The right drive wheel of a floor robot hangs on a swinging gear case, and this part closes the case's outer side and steadies its shafts. From the motor's axis, with x toward the wheel's axle and z outward from the case's inboard face, the open rim lies at z = 11.8. Three 2 mm gear pins at (10.4, -6), (24, -9.1) and (39.5, -7) end at z = 16.1. The 4 mm axle at (53, 0.2) ends at z = 14.6 and needs a bronze bush 6 mm across and 3 mm long. The case's opening wraps these four shafts with radii of 9.1, 11.5, 13.1 and 12.8 mm. It also takes in the motor's axis with 5.35 mm, and the motor's two screws at (-4.3, -7.4) and (4.3, 7.4) with 3.45 mm. The case's gears reach z = 11.7. The motor's pinion ends at z = 6.7 and mustn't creep off its shaft. Cored 1.9 mm holes wait at (39.5, 10), (63.5, -12.5) and (12, -19). The last mesh loads its pin and the axle with 41 N each at z = 8.7. Dust must stay out; 60,000 are needed a year.

The pins are what matter here. Held only in the case floor at z = 2.3, the last 2 mm pin would carry 41 N × 6.4 mm = 260 N mm from that mesh alone, or about 330 MPa, and would lean out of mesh. So the lid gets a boss for each pin, with a 2.1 mm bore that leaves 0.1 mm beyond the pin's end.

It is moulded in ABS, with a plate 2.3 mm thick. A lip 1.5 mm deep fits the case's opening with 0.03 mm a side at its root, and so places all the bores at once. The lip is cut away round the two gears that run close under the lid.

The bush sits in a blind boss, closed by 1.5 mm of plastic against dust. A peg ends 0.5 mm over the pinion and keeps it on its shaft. Three 2.5 mm holes take 2.2 mm screws. Everything points along one direction, so the mould needs no slide.

The model, in build123d:

```python
"""Right gear lid."""

import math
from build123d import *

DRAFT = 1
PILOT_D = 2.5
SMALL_BOSS_D = 5.2
SMALL_CLEAR_D = 2.5
SIDES = (1, -1)  # left, right
CASE_TOP = 11.8
LID_T = 2.3
CASE_WALL = 1.6
LID_SCREWS = [(39.5, -10), (63.5, 12.5), (12, 19)]
PINION_TOP = 6.7
GEAR_PIN = (0.1, 16)
WHEEL_STAGES = [(0.5, 16, 32, 0.1, 30), (0.5, 14, 42, 0.25, 13), (0.6, 12, 40, 0.3, -8), (0.6, 12, 39, 0.3, -28)]
PIN_D = 2
BUSH = (6, 3)
MOTOR_HOLES = 17
CUT = Mode.SUBTRACT


def sin(angle):
    return math.sin(math.radians(angle))


def cos(angle):
    return math.cos(math.radians(angle))


def tan(angle):
    return math.tan(math.radians(angle))


def polar(r, angle, about=(0, 0)):
    return about[0] + r * cos(angle), about[1] + r * sin(angle)


def train(stages):
    """Shaft centres of a gear train, and the turn of each shaft at which the teeth mesh."""
    centres, turns = [(0, 0)], [0]
    for module, first, second, _, way in stages:
        centres.append(polar(module * (first + second) / 2, way, centres[-1]))
        turns.append(way + 180 + (way - turns[-1]) * first / second + 180 / second)
    return centres, turns


SHAFTS, SHAFT_TURNS = train(WHEEL_STAGES)


def outline(points):
    """A polygon; a third number rounds that corner."""
    with BuildSketch() as shape:
        Polygon(*[p[:2] for p in points], align=None)
        for p in points:
            if len(p) > 2 and p[2]:
                fillet(shape.vertices().sort_by_distance((p[0], p[1], 0))[0], p[2])
    return shape.sketch


def disc(r, at=(0, 0)):
    with BuildSketch() as shape, Locations(at):
        Circle(r)
    return shape.sketch


def wrapped(*pairs):
    """Circles (centre, radius), joined in pairs by their common tangents."""
    with BuildSketch() as shape:
        for (a, ra), (b, rb) in pairs:
            way = math.degrees(math.atan2(b[1] - a[1], b[0] - a[0]))
            spread = math.degrees(math.acos((ra - rb) / math.dist(a, b)))
            with BuildLine():
                ThreePointArc(polar(ra, way + spread, a), polar(ra, way + 180, a), polar(ra, way - spread, a))
                Line(polar(ra, way - spread, a), polar(rb, way - spread, b))
                ThreePointArc(polar(rb, way - spread, b), polar(rb, way, b), polar(rb, way + spread, b))
                Line(polar(rb, way + spread, b), polar(ra, way + spread, a))
            make_face()
    return shape.sketch


def prism(sketch, span, taper=DRAFT, mode=Mode.ADD, on=Plane.XY):
    """Draws a sketch out over span = (from, to). It has its sizes at the start and narrows by taper; a negative taper widens it."""
    way, solids = math.copysign(1, span[1] - span[0]), []
    for face in sketch.faces():
        solid = Solid.extrude(Pos(0, 0, span[0]) * face, (0, 0, span[1] - span[0]))
        if taper:
            flanks = [f for f in solid.faces() if f.bounding_box().size.Z > 1e-3]
            solid = solid.draft(flanks, Plane((0, 0, span[0]), z_dir=(0, 0, way)), taper)
        solids.append(on.location * solid)
    add(solids, mode=mode)


def turned(profile, mode=Mode.ADD, arc=360, about=0, at=((0, 0),), on=Plane.XY):
    """Revolves a profile of (radius, height) at each place; an arc is centred on the direction about."""
    solid = Rot(0, 0, about - arc / 2 if arc < 360 else about) * Solid.revolve(Plane.XZ * outline(profile).face(), arc, Axis.Z)
    add([on.location * Pos(*p) * solid for p in at], mode=mode)


def posts(places, d, span, taper=DRAFT, mode=Mode.ADD, lead=0, on=Plane.XY):
    """Round bosses, pins or holes, d across at the start of span. lead: a chamfer at the tip."""
    start, end = span
    way, r = math.copysign(1, end - start), d / 2
    far = r - abs(end - start) * tan(taper)
    side = [(r, start), (far, end)]
    if lead:
        side = [(r, start), (far, end - way * lead), (far - lead, end)]
    turned([(0, start), *side, (0, end)], mode, at=places, on=on)


def pilots(places, span, d=PILOT_D, mode=CUT, on=Plane.XY, taper=0.5):
    """Cored holes with a lead-in at the start of span."""
    start, end = span
    far = d / 2 - abs(end - start) * tan(taper) * (abs(end - start) > 3)
    turned([(0, start), (d / 2 + 0.35, start), (d / 2, start + math.copysign(0.35, end - start)), (far, end), (0, end)], mode, at=places, on=on)


def holes(places, d, span, on=Plane.XY):
    posts(places, d, span, 0, CUT, on=on)


HERE = [(0, 0)]


def handed(side, plane):
    """Makes the piece that is being built its own mirror image, for the right side."""
    if side < 0:
        mirror(about=plane, mode=Mode.REPLACE)


def tip_r(module, count, shift):
    return module * (count / 2 + 1 + shift)


MOTOR_SCREWS = [polar(MOTOR_HOLES / 2, WHEEL_STAGES[0][4] + s * 90) for s in SIDES]


def case_plan(grow):
    """The room round the arm's gears and motor screws. The arm's x runs from pivot to axle, its z outward."""
    rooms = [(c, tip_r(m, wheel, -shift) + 0.5 + grow) for c, (m, _, wheel, shift, _) in zip(SHAFTS[1:], WHEEL_STAGES)]
    screws = [(p, 3.3 + grow) for p in MOTOR_SCREWS]
    return wrapped((screws[0], rooms[1]), (screws[1], rooms[0]), (((0, 0), 5.2 + grow), rooms[0]), *zip(rooms, rooms[1:]))


def case_rim():
    return case_plan(CASE_WALL + 0.15) + [disc(SMALL_BOSS_D / 2 + 0.1, p) for p in LID_SCREWS]


side = -1

with BuildPart() as lid:
    prism(case_rim(), (CASE_TOP, CASE_TOP + LID_T), 3)
    high_wheels = [disc(tip_r(m, wheel, -shift) + 2.5, c) for c, (m, _, wheel, shift, _) in zip(SHAFTS[2::2], WHEEL_STAGES[1::2])]
    prism(case_plan(0.12) - case_plan(-1.2) - high_wheels, (CASE_TOP, CASE_TOP - 1.5), 3)  # a lip in the case's rim locates the lid
    posts(SHAFTS[1:-1], PIN_D + 3.6, (CASE_TOP + 1, sum(GEAR_PIN) + 1.3), 3, lead=0.4)
    pilots(SHAFTS[1:-1], (CASE_TOP, sum(GEAR_PIN) + 0.1), PIN_D + 0.1, taper=0)
    posts(HERE, 3.4, (CASE_TOP + 0.5, PINION_TOP + 0.5))  # keeps the pinion on its shaft
    posts([SHAFTS[-1]], BUSH[0] + 3.6, (CASE_TOP + 1, CASE_TOP + BUSH[1] + 1.5), 3, lead=0.4)
    pilots([SHAFTS[-1]], (CASE_TOP, CASE_TOP + BUSH[1]), BUSH[0], taper=0)
    holes(LID_SCREWS, SMALL_CLEAR_D, (CASE_TOP - 1, CASE_TOP + 3))
    handed(side, Plane.XZ)

result = lid.part
```
